A thin-walled steel gear cup in a robot joint passes its torque on through the boss in its floor, by friction alone. Something is needed between the boss and the heads of its screws.

- Boss: bore 20, outside 40, flat.
- Eight M6 socket screws on a 30 mm circle, evenly spaced; heads Ø10 and 6 high.
- Joint torque peaks at 225 N m. With friction of 0.15 each screw must clamp with 12.5 kN.
- A Ø15 tube passes through the middle and must not be touched.
- Room: Ø55 round the boss, and 15 mm in front of it, heads included.
- Greased surroundings; 18 pieces a year.

On a 30 mm circle, Ø10 heads reach from Ø20 to Ø40, exactly the two edges of the boss. Any edge break there would leave them partly unsupported.

One common ring solves that for all eight. It runs from Ø18 to Ø41, so it stands beyond the heads on both sides and still clears the tube by 1.5 mm. Single washers wider than the heads would soon meet, as the screws are only 11.5 mm apart.

The ring is flat with plain 6.6 mm holes, so it is laser-cut from 2 mm stainless 304 sheet and deburred; no turning is needed. The narrowest web, outside the holes, is 2.2 mm. Ring and heads take 8 of the 15 mm.

The model, in build123d:

```python
"""Boss washer."""

from collections import namedtuple
from build123d import *

Bolts = namedtuple("Bolts", "m pcd count start", defaults=(0,))  # thread, circle, number, first angle
CLEAR = {2: 2.4, 2.5: 2.9, 3: 3.4, 4: 4.5, 5: 5.5, 6: 6.6, 8: 9}
Wave = namedtuple("Wave", "d width pd top cup way boss_d boss_bore boss_t plate_t stage spline boss")  # sizes of the gear set; the washer takes only boss_d, boss_bore and boss
SET_25 = Wave(d=85, width=10, pd=63.5, top=-22.5, cup=24, way=66, boss_d=40, boss_bore=20, boss_t=5.3, plate_t=2, stage=-2.5,
              spline=Bolts(4, 75, 12, 15), boss=Bolts(6, 30, 8, 22.5))
WASHER_T = 2


def circle_of(bolts):
    return PolarLocations(bolts.pcd / 2, bolts.count, bolts.start)


def washer_outline(wave):
    with BuildSketch() as flat:
        Circle(wave.boss_d / 2 + 0.5)
        Circle(wave.boss_bore / 2 - 1, mode=Mode.SUBTRACT)
        with circle_of(wave.boss):
            Circle(CLEAR[wave.boss.m] / 2, mode=Mode.SUBTRACT)
    return flat.sketch


wave = SET_25

with BuildPart() as piece:
    extrude(washer_outline(wave), WASHER_T)

result = piece.part
```
